The upper half of a hand remote for a cat toy, 100,000 a year, should look like a sitting cat and survive a 900 mm drop. From the ear tips (x), the middle (y) and the flat seam (z = 0, face up), in mm, the outline is 82 long and 44 wide, and the lower half has a 1 mm high lip starting 1.4 inside the edge and screw seats at z −1.4 on (14.5, ±10.5) and (76.5, 0). Inside go a circuit board with its top at z 1.9 and screw holes at (22.5, 0) and (61, 0), a 27 × 11 rocker centred at x 43.2 that tilts 5° on 3.2 mm stubs at z 3.6, reaching 7.8 to each side, and a 5 mm infrared lamp lying on the seam, facing out between the ears with its 5.8 flange at x 8.8.

A drop and a visible face suit ABS, moulded with the face in a polished cavity. The shell is 8.4 mm deep with a 1.65 mm wall, which thickens to 2.3 mm at the seam to leave room for a rebate round the lower half's lip.

The cat is drawn with what a straight-opening mould gives free: eyes, nose and whiskers raised by up to 0.8 mm, and fine grooves 0.25 mm deep round the patches. The ears are cored out from the seam to avoid thick lumps. Half of a 5.3 mm channel between them seats the lamp.

A 28 by 11.4 mm window clears the rocker. Beside it, two cradles have slots that are open toward the board, so the rocker drops in and the board closes its bearings. Two bosses take the board's 1.7 mm screws, and three longer ones reach z −1.4 for the 2 mm screws that join the halves.

The part in build123d (millimetres):

```python
"""Front shell."""

import functools
import math
from build123d import *

RIB_DRAFT = 0.6
ADD, CUT, KEEP = Mode.ADD, Mode.SUBTRACT, Mode.INTERSECT
WALL = 1.2
SMALL_SCREW, LARGE_SCREW = (1.7, 5, 3.2), (2, 6, 3.8)  # tapping screws: thread, length, head
PILOT, TIP_ROOM = 0.8, 0.6
RUN = 0.15
OUTLINE = [(4.4, 0), (4.5, 3.5), (4.7, 6.6), (5.1, 8.8), (5.7, 10.7), (6.5, 12.4), (7.5, 13.8), (8.7, 15), (10.2, 16), (12.3, 17), (15.3, 18), (19.5, 18.8),
           (25, 19.6), (33, 20.7), (43, 21.7), (53, 22), (62, 21.6), (69, 20.6), (74.2, 18.6), (77.6, 15.2), (80.4, 9.6), (81.7, 4.6), (82, 0)]
CAT_EAR = {3: (4.5, 9), 4: (2.7, 11), 5: (0.9, 12.8), 6: (0, 14.3), 7: (0.9, 15.8), 8: (3.2, 16.5), 9: (7, 17.2), 10: (12.5, 18), 11: (18.5, 18.7)}  # the outline's points that the ear draws out
LEVELS = [(0, 1), (0.09, 0.97), (0.17, 0.89), (0.25, 0.73), (0.32, 0.52), (0.39, 0.28), (0.46, 0.09), (0.54, 0.01), (0.63, 0), (0.72, 0), (0.81, 0), (0.89, 0), (0.95, 0), (0.985, 0), (0.997, 0)]  # share of the depth, share of the ear
TILT, CROWN_X = 5, 42  # the back slopes, so the remote lies head down
FACE = dict(depth=8.4, slope=0, full=(2.35, 2.6, 3), flat=(0, 0), side=1)
BACK = dict(depth=13, slope=math.tan(math.radians(TILT)), full=(3.8, 2.05, 2.2), flat=(0.42, 0.25), side=-1)  # below the flanks
SHELL = 1.65
RIM = 1.42
REBATE = 1.25
LIP_H = 1.0
LIP_GAP = 0.15
GROOVE = (0.6, 0.25)  # width, depth
FLANK_LINE = [(30.4, 20.4, 0), (30.7, 19.7, 2.4), (31.7, 17.6, 4.8), (33.9, 13.4, 6.8), (36, 10.4, 7.6), (38.4, 9.2, 7.9), (45, 8.9, 7.9), (53, 8.6, 8), (61, 8.5, 7.8),
              (66.5, 8.5, 7.3), (70.2, 9.4, 6.7), (73.6, 11.9, 5.5), (76.2, 14.2, 3.4), (77.6, 15.2, 0)]
BROW_LINE = [(22.1, -19.2, 0), (22.1, -18.8, 1.9), (21.2, -18.2, 3.1), (17, -16.8, 3.8), (12, -14.4, 4), (9, -11.6, 4), (6.9, -7, 3.7), (6.1, -1.8, 3.5), (6.1, 1.4, 3.5), (6.2, 4.2, 3.5)]
PATCH_LINE = [(5.6, 4.6, 3), (7.5, 3.1, 4.4), (10.1, 2.2, 5.4), (14.8, 2.1, 6.7), (19, 3.9, 7.3), (21.1, 6.8, 7.4), (21.1, 10.5, 7), (19.6, 14, 5.7), (17.4, 17.2, 3.2), (16.4, 18.4, 0)]
CAT_EYE, CAT_EYE_D, CAT_NOSE, CAT_NOSE_SIZE = (17.9, 8, 7), 3.5, (22.9, 0, 7.8), (4.6, 6)
WHISKERS, WHISKER_SIZE, RELIEF = [((23.5, 6.9, 7.6), 88), ((27.2, 5.8, 7.9), 59)], (5.6, 1.1), 0.5  # middle, angle from x
ROCKER_X = 43.2
WINDOW = (28, 11.4)
LED_X = 9.8
LED_D = 5.0
TX_Z = 0.9
TX_T = 1.0
TX_TOP = TX_Z + TX_T
TX_SCREWS = [(22.5, 0), (61, 0)]
STUB_D = 3.2
STUB_END = 8.0
PIVOT_Z = TX_TOP + (STUB_D + RUN) / 2  # the skirt meets the board only under overload
SHELL_SCREWS, JOINT_Z = [(14.5, 10.5), (14.5, -10.5), (76.5, 0)], -1.4
EAR_POCKET, EAR_POCKET_DEPTH = (6, 13.9), {1: 1.3, -1: -2.8}  # in the face and in the back


def grown(height, draft):
    return abs(height) * math.tan(math.radians(draft))


def drafted(face, root, tip, draft, mode):
    """Extrudes a face from the height of its root toward its tip, narrowing."""
    up = Vector(0, 0, abs(tip - root))
    upright = Solid.extrude_taper(face, up, draft) if draft else Solid.extrude(face, up)
    add(Pos(0, 0, root) * (upright if tip > root else upright.mirror(Plane.XY)), mode=mode)


def rib(x0, x1, y0, y1, root, tip, draft=RIB_DRAFT, mode=ADD):
    """A block that has these sizes at its tip, and is wider at its root by the draft."""
    g = grown(tip - root, draft)
    drafted(Face.make_rect(x1 - x0 + 2 * g, abs(y1 - y0) + 2 * g).moved(Pos((x0 + x1) / 2, (y0 + y1) / 2)), root, tip, draft, mode)


def boss(x, y, d, root, tip, draft=RIB_DRAFT, mode=ADD):
    """A round boss, or with CUT a cored hole, of diameter d at its tip."""
    drafted(Face(Wire.make_circle(d / 2 + grown(tip - root, draft))).moved(Pos(x, y)), root, tip, draft, mode)


def rod(start, way, d, length, mode=ADD):
    extrude(Face(Wire.make_circle(d / 2, Plane(start, z_dir=way))), amount=length, mode=mode)


def lead_in(x, y, d, mouth, way, size=0.3):
    """The chamfer at the mouth of a hole that runs along z, way being 1 or -1."""
    boss(x, y, d - 0.1, mouth, mouth + way * (size + 0.05), 45, CUT)


def pilot_hole(x, y, screw, mouth, end):
    boss(x, y, PILOT * screw[0] - grown(end - mouth, RIB_DRAFT), mouth, end, mode=CUT)
    lead_in(x, y, PILOT * screw[0], mouth, math.copysign(1, end - mouth), 0.2)


def ring(half, height, like=None):
    """A smooth closed outline through half its points and their mirror images; like: the outline whose spacing it keeps."""
    whole = lambda h: (h + [(x, -y) for x, y in h[-2:0:-1]])[len(h) - 1:] + h[:-1]
    spots, run = whole(like or half), [0]
    for a, b in zip(spots, spots[1:] + spots[:1]):
        run.append(run[-1] + math.dist(a, b))
    return Wire([Edge.make_spline([Vector(x, y, height(x)) for x, y in whole(half)], periodic=True, parameters=run)])


def on_skin(skin, near):
    """The plane that touches a skin nearest to a point, its z pointing outward."""
    face = max(skin.faces(), key=lambda f: (f.geom_type != GeomType.PLANE, f.area))
    at = face.closest_points(Vertex(*near))[0]
    out = face.normal_at(at)
    return Plane(at, x_dir=Vector(0, 1, 0).cross(out), z_dir=out)


def drawn_in(distance):
    """The plain outline, moved inward."""
    around = [(OUTLINE[1][0], -OUTLINE[1][1])] + OUTLINE + [(OUTLINE[-2][0], -OUTLINE[-2][1])]
    ways = [Vector(b[1] - a[1], a[0] - b[0]).normalized() for a, b in zip(around, around[2:])]
    return [(x + way.X * distance, y + way.Y * distance) for (x, y), way in zip(OUTLINE, ways)]


def contour(level, ear, wall, depth, slope, full, flat, side):
    """One contour of half the remote. full: how square it is at the flanks, head and tail; flat: the share of width and length that is flat."""
    share = lambda n, level_part: level_part + (1 - level_part) * (1 - level ** n) ** (1 / n) * (1 - 0.02 * level)
    half = []
    for k, (x, y) in enumerate(drawn_in(wall * RIM)):
        ear_x, ear_y = (x, y) if wall else CAT_EAR.get(k, (x, y))
        half.append((CROWN_X + (x - CROWN_X) * share(full[1 + (x > CROWN_X)], flat[1]) + (ear_x - x) * ear, y * share(full[0], flat[0]) + (ear_y - y) * ear))
    return ring(half, lambda x: side * level * (depth - wall + slope * x), OUTLINE if wall else [CAT_EAR.get(k, p) for k, p in enumerate(OUTLINE)])


@functools.cache
def skin(side, wall=0):
    """The face (1) or the back (-1) of the remote as a solid, or the room that a wall leaves in it."""
    levels = LEVELS[:8:2] + LEVELS[8:] if wall else LEVELS
    return Solid.make_loft([contour(*level, wall, **(FACE if side > 0 else BACK)) for level in levels])


def seam_outline(distance):
    return ring(drawn_in(distance), lambda x: 0, OUTLINE)


def groove(side, line):
    """A fine line in the skin; where it meets the seam it runs out past it."""
    path = Edge.make_spline([on_skin(skin(side), (x, y, z or 0.1 * side)).origin for x, y, z in line])
    count, sections = round(path.length / 1.5), []
    for k in range(count + 1):
        spot, way = on_skin(skin(side), path @ (k / count)), path % (k / count)
        past = way * (0.6 * (k / count * 2 - 1) if abs(spot.origin.Z) < 0.3 else 0)
        out, aside = spot.z_dir * GROOVE[1], spot.z_dir.cross(way).normalized() * GROOVE[0]
        sections.append(Wire.make_polygon([spot.origin + past + corner for corner in (-out, out + aside, out - aside)]))
    add(Solid.make_loft(sections), mode=CUT)


def both_sides(line):
    return [line, [(x, -y, z) for x, y, z in line]]


def relief(sketch, height, edge, sunk=0.7):
    """A raised figure with a rounded edge that stands on z = 0."""
    with BuildPart() as figure:
        extrude(Pos(0, 0, -sunk) * sketch, amount=height + sunk)
        fillet(figure.faces().sort_by(Axis.Z)[-1].edges(), edge)
    return figure.part


def three_cornered(length, width, corner):
    with BuildSketch() as figure:
        Polygon((-length * 0.4, -width / 2), (length * 0.6, 0), (-length * 0.4, width / 2), align=None)
        fillet(figure.vertices(), corner)
    return figure.face()


def slot(length, width):
    with BuildSketch() as figure:
        SlotOverall(length, width)
    return figure.face()


def emitter_seat():
    rod((0, 0, 0), (1, 0, 0), LED_D + 0.3, LED_X - 1, CUT)


def ear_pockets(half):
    """The cat's ears are cored out from the seam"""
    for side in (-1, 1):
        boss(EAR_POCKET[0], side * EAR_POCKET[1], 1.4, 0, EAR_POCKET_DEPTH[half], 12, CUT)


face = skin(1)
top = FACE["depth"]
with BuildPart() as fittings:  # bosses and cradles
    for x, y in TX_SCREWS:
        boss(x, y, 2.2 * SMALL_SCREW[0], top, TX_TOP)
    for x, y in SHELL_SCREWS:
        boss(x, y, 2.1 * LARGE_SCREW[0], top, 0)
    for side in (-1, 1):  # cradles of the rocker's stubs
        rib(ROCKER_X - 3, ROCKER_X + 3, side * (WINDOW[1] / 2 + 0.3), side * (WINDOW[1] / 2 + 1.5), top, TX_TOP)
    add(skin(1, SHELL / 2), mode=KEEP)
    for x, y in SHELL_SCREWS:
        boss(x, y, 2.1 * LARGE_SCREW[0] - 2 * grown(JOINT_Z, RIB_DRAFT), 0, JOINT_Z)
with BuildPart() as piece:
    add(face)
    for line in both_sides(FLANK_LINE) + [BROW_LINE, PATCH_LINE]:
        groove(1, line)
    add(on_skin(face, CAT_NOSE) * relief(three_cornered(*CAT_NOSE_SIZE, 0.7), RELIEF + 0.3, 0.5))
    for side in (-1, 1):
        add(on_skin(face, (CAT_EYE[0], side * CAT_EYE[1], CAT_EYE[2])) * relief(Face(Wire.make_circle(CAT_EYE_D / 2)), RELIEF, 0.35))
        for (x, y, z), angle in WHISKERS:
            add(on_skin(face, (x, side * y, z)) * Rot(0, 0, side * angle) * relief(slot(*WHISKER_SIZE), RELIEF - 0.15, 0.3))
    add(skin(1, SHELL), mode=CUT)
    extrude(Face(seam_outline(REBATE)), amount=LIP_H + LIP_GAP, dir=(0, 0, 1), mode=CUT)
    add(fittings.part)
    drafted(Pos(ROCKER_X, 0) * slot(*WINDOW), TX_TOP, top + 1, 0, CUT)
    ear_pockets(1)
    emitter_seat()
    with BuildSketch(Plane.XZ):  # seats of the stubs, which the board closes
        SlotCenterPoint((ROCKER_X, TX_TOP), (ROCKER_X, PIVOT_Z), STUB_D + RUN)
    extrude(amount=STUB_END, both=True, mode=CUT)
    for x, y in TX_SCREWS:
        pilot_hole(x, y, SMALL_SCREW, TX_TOP, TX_Z + SMALL_SCREW[1] + TIP_ROOM)
    for x, y in SHELL_SCREWS:
        pilot_hole(x, y, LARGE_SCREW, JOINT_Z, JOINT_Z - WALL + LARGE_SCREW[1] + TIP_ROOM)

result = piece.part
```
